- Seals one long edge of a removable cover on an indoor busway housing, to IP54.
- It lies on a metal ledge 3 mm wide, between a flange on the outside and the cover's leg on the inside.
- The cover comes straight down on it and stops 4 mm above the ledge. At the cover's hooked edge it can rise to 4.5 mm.
- Measured from the tee's centre, the sealed length runs from 67 mm, where the upright branch's own seal stands on it, to 292 mm, where the cover ends.
- The cover is pressed down by palm, and is lifted off now and then for inspection.
- The housing reaches about 60 °C.
- 2,000 a year.

The gap varies between 4 and 4.5 mm and only a palm closes it, so the seal has to be soft. Closed-cell EPDM sponge suits: it keeps water out even at a cut end, and 60 °C doesn't trouble it.

I make it 6 mm high. Squeezed to 4 it gives up 33%, and at 4.5 still 25%. A 5 mm strip would be down to 10% at the hooked edge, too little to trust.

The width is the ledge's 3 mm. A strip twice as high as it is wide could tip over, but the flange stands on one side, the leg on the other, and the cover moves straight down on it. An adhesive back keeps it in place when the cover is off.

It is plain strip cut from a coil to 225 mm, with square ends, so it needs no mould and has no left or right.

The part in CadQuery (millimetres):

```python
"""Top gasket."""

import cadquery as cq

BEAD = 3  # a rib inside each flange, which carries a gasket and holds a cover's leg
BEAD_TOP = 67
MAIN_COVER_END = 292
GASKET_WIDTH = BEAD
GASKET_HEIGHT = 6  # squeezed to 4 when the cover lands on the flanges, 4.5 where it rises to its hook
start = BEAD_TOP
end = MAIN_COVER_END

result = (
    cq.Workplane("YZ")
    .workplane(offset=start)
    .rect(GASKET_WIDTH, GASKET_HEIGHT)
    .extrude(end - start)
)
```
